- Brings the live pole from one wire to eight relays on a circuit board.
- Datum: the board's back surface; z up from the foot of the strip.
- Board: 1.6 mm thick, with plated slots 1.3 mm wide and 5.7 mm long at z 43 and at z 89.6 to 302, pitch 35.4.
- Current: 16 A in total. The slot at z 43 may take all of it, the others 10 A each.
- The wire comes from above with a push-on terminal for a 6.3 x 0.8 mm tab, 8 mm long, with a detent hole. Its insulation is 9 mm high.
- An insulating film lies 17.6 mm behind the board.
- The rail must hold itself on the board until it is soldered.
- 10,000 a year.

Let the terminal set the section: copper strip 6.3 x 0.8 mm becomes the tab without a joint and carries 16 / 5.04 = 3.2 A/mm². At the tab's detent hole it is 4.4.

The piece is a comb, stamped, bent and tinned, standing on edge. Its back strip runs 7.5 to 13.8 mm behind the board, so the terminal's insulation clears both board and film.

Each of the eight legs ends in two shoulders and a hook that passes through the slot. Pushed in and slid down 2 mm, the rail sits on its lower shoulders, and the hooks catch 1.6 mm past the slots' ends and keep it from lifting off. But with straight legs nothing locks the slide, and the hooks have 0.2 mm of play: until it is soldered, such a rail can slip back up 2 mm and come out, or lean by some 12°. So the legs are bent 0.5 mm to the left and to the right in turn: in the slots they have only 0.25 mm of room on each side, so they spring 0.25 mm against the walls. A bevel of 0.4 mm on the outer side of their ends lets them enter.

The back strip bows and twists between the legs, and a middle leg gives about 0.06 mm per newton, so it presses with 0.25 / 0.06 = 4 N. At a friction of 0.2 the six middle legs hold 6 x 4 x 0.2 = 4.8 N; the rail weighs 0.16 N. To lean by more than about a degree it needs 3 x 4 x 1.6 = 19 N·mm; its weight gives at most 1.4. The copper is half-hard, as the springing bends the strip to some 55 N/mm², where soft copper may yield. The legs' grip has to be tried, and so has their entry, as the slots' round ends clear the corners of the bevelled tips by only 0.07 mm; until then, a jig has to keep the rail down and upright for soldering. The hooks cost section: in the board each leg is only 3 mm wide. That is 4.2 A/mm² at 10 A, but 6.7 at the lowest leg, over 1.8 mm. Its heating has to be tested.

CAD program (CadQuery, mm):

```python
"""Line rail. X runs from its back strip's left face, seen from the board's front; Y is the brief's z, up from the foot of the strip;
Z runs from the board's back forward through the board, so the back strip lies at negative Z. Its legs go through the board's slots and slide down until their hooks catch."""

import cadquery as cq

C13_TOP, C13_PITCH, C13_COUNT = 308.5, 35.4, 7
RAIL_W, RAIL_T, RAIL_GAP, RAIL_END, RAIL_TIP = 6.3, 0.8, 7.5, 6, 1
LEG_W, HOOK, HOOK_T = 5, 2, 1.2
BEND, BEND_Z, LEAD_IN = 0.5, (-6.5, -1), 0.4  # the legs' bend to the side, where it starts and ends, and the bevel that lets them enter the slots
LINE_BELOW = 24.5  # the line rail's legs stand beside the relays, below the outlet lights
TAB = (6.3, 8, 1.8)  # IEC 61210 tab (width, length, detent hole)
LIGHT_ABOVE, LAST_LIGHT_Z = 18, 67.5
LIGHT_Z = [C13_TOP - i * C13_PITCH + LIGHT_ABOVE for i in range(C13_COUNT)] + [LAST_LIGHT_Z]
PLAY = 0.2
BOARD_T = 1.6

LINE_LEGS = [z - LINE_BELOW for z in reversed(LIGHT_Z)]
LINE_END = LINE_LEGS[0] - RAIL_END
RAIL_MID = RAIL_GAP + RAIL_W / 2
TAB_ROOT = LINE_LEGS[-1] + LEG_W / 2 + RAIL_TIP


def rail_outline():
    """Corners along the strip (Y) and from the board's back through the board (Z): legs, then the tab."""
    notch, (w, length, _) = BOARD_T + PLAY, TAB
    leg = [(-HOOK, -RAIL_GAP), (-HOOK, 0), (0, 0), (0, notch), (-HOOK, notch), (-HOOK, notch + HOOK_T),
           (LEG_W - HOOK, notch + HOOK_T), (LEG_W - HOOK, 0), (LEG_W, 0), (LEG_W, -RAIL_GAP)]
    tip = TAB_ROOT + length
    side = [(tip - RAIL_TIP, w / 2), (tip, w / 2 - RAIL_TIP)]
    return [(LINE_END, -RAIL_GAP), *[(z - LEG_W / 2 + a, b) for z in LINE_LEGS for a, b in leg],
            *[(a, b - RAIL_MID) for a, b in side], *[(a, -b - RAIL_MID) for a, b in reversed(side)],
            (LINE_END, -RAIL_GAP - RAIL_W)]


def leg_section(side):
    """Corners across a leg (X, from the strip's middle) and along it (Z), bent to the left (-1) or the right (1)."""
    half, (start, end), tip = RAIL_T / 2, BEND_Z, BOARD_T + PLAY + HOOK_T
    corners = [(-half, start), (BEND - half, end), (BEND - half, tip), (BEND + half - LEAD_IN, tip),
               (BEND + half, tip - LEAD_IN), (BEND + half, end), (half, start)]
    return [(side * x, z) for x, z in corners]


# the bent sheet, larger than the rail, from which the outline is cut; half-hard copper, so that the legs spring
sheet = cq.Workplane("XY", origin=(0, 0, BEND_Z[0] - 2 * RAIL_W)).box(RAIL_T, 2 * TAB_ROOT, 2 * RAIL_W, centered=(False, False, False))
for i, z in enumerate(LINE_LEGS):
    leg = cq.Workplane("XZ", origin=(RAIL_T / 2, z + LEG_W, 0)).polyline(leg_section(1 if i % 2 else -1)).close().extrude(2 * LEG_W)
    sheet = sheet.union(leg)

_, length, hole = TAB
result = (
    cq.Workplane("YZ", origin=(-RAIL_T, 0, 0))
    .polyline(rail_outline()).close()
    .moveTo(TAB_ROOT + length / 2, -RAIL_MID).circle(hole / 2)
    .extrude(3 * RAIL_T)
    .intersect(sheet)
)
```
